- Carries the control gear of a test bench inside a steel box, and is wired on the workbench before it goes in.
- Datum: centre of the box's four M6 standoffs, at 305 mm to each side and 210 mm up and down. They hold the plate 8.5 mm off the box's wall.
- Two mounting rails, 600 long, lie at +120 and -130 mm, and a wiring duct at 0. Each has 4.5 mm holes at -290, 0 and +290.
- An earth bar is centred 200 left and 205 up, with holes 66 mm to each side.
- The box leaves 341 mm to each side and 249 mm below. Above, its cable opening begins at 258 mm.
- Gear weighs about 7 kg. Any unit must come off from the front, with the plate in place.
- The plate must conduct to earth. Ten needed yearly.

Nobody can hold a nut behind a plate that stands 8.5 mm off a wall, so every thread must belong to the plate. I press in eleven M4 clinch nuts from behind: nine for rails and duct, two for the earth bar. Their bodies stand 2 mm out, which leaves 6.5 mm to the wall.

The sheet is 2.28 mm galvanised steel, laser-cut, with the nut holes drilled to 5.4 mm. Galvanising protects it without paint, so it stays conductive under every screw.

At 640 x 460 mm it covers the 600 mm rails with 20 mm to spare at each end, and the earth bar with 25 mm above its screws. It stays 21 mm clear of the box at the sides, 19 mm below, and 28 mm under the cable opening. Four 6.6 mm holes near the corners take M6 screws into the standoffs, so the wired plate goes in and out from the front.

The model, in OpenSCAD:

```openscad
// Electrical plate.

$fn = 96;

SIDES = [-1, 1];
T23 = 2.28;
CLEAR_6 = 6.6;
CLINCH_4 = 5.4;  // holes for self-clinching nuts
ELECTRIC_SIZE = [640, 460];
ELECTRIC_R = 4;
// points on the plate are [x, z]
ELECTRIC_SCREWS = [for (s = SIDES, t = SIDES) [s * 305, t * 210]];
DIN_Z = [120, -130];
DIN_SCREW_X = [-290, 0, 290];
EARTH_BAR_AT = [-200, 205];
EARTH_BAR_SCREWS = [for (s = SIDES) [s * 66, 0]];

electrical_nuts = concat(
    [for (x = DIN_SCREW_X, z = concat([0], DIN_Z)) [x, z]],
    [for (p = EARTH_BAR_SCREWS) p + EARTH_BAR_AT]
);

module holes(d, points) {
    for (p = points)
        translate(p) circle(d = d);
}

// A rectangle with round corners.
module pad(size, r) {
    offset(r = r) square(size - [2 * r, 2 * r], center = true);
}

module plate() {
    translate([0, T23, 0])
        rotate([90, 0, 0])
            linear_extrude(height = T23)
                difference() {
                    pad(ELECTRIC_SIZE, ELECTRIC_R);
                    holes(CLEAR_6, ELECTRIC_SCREWS);
                    holes(CLINCH_4, electrical_nuts);
                }
}

plate();
```
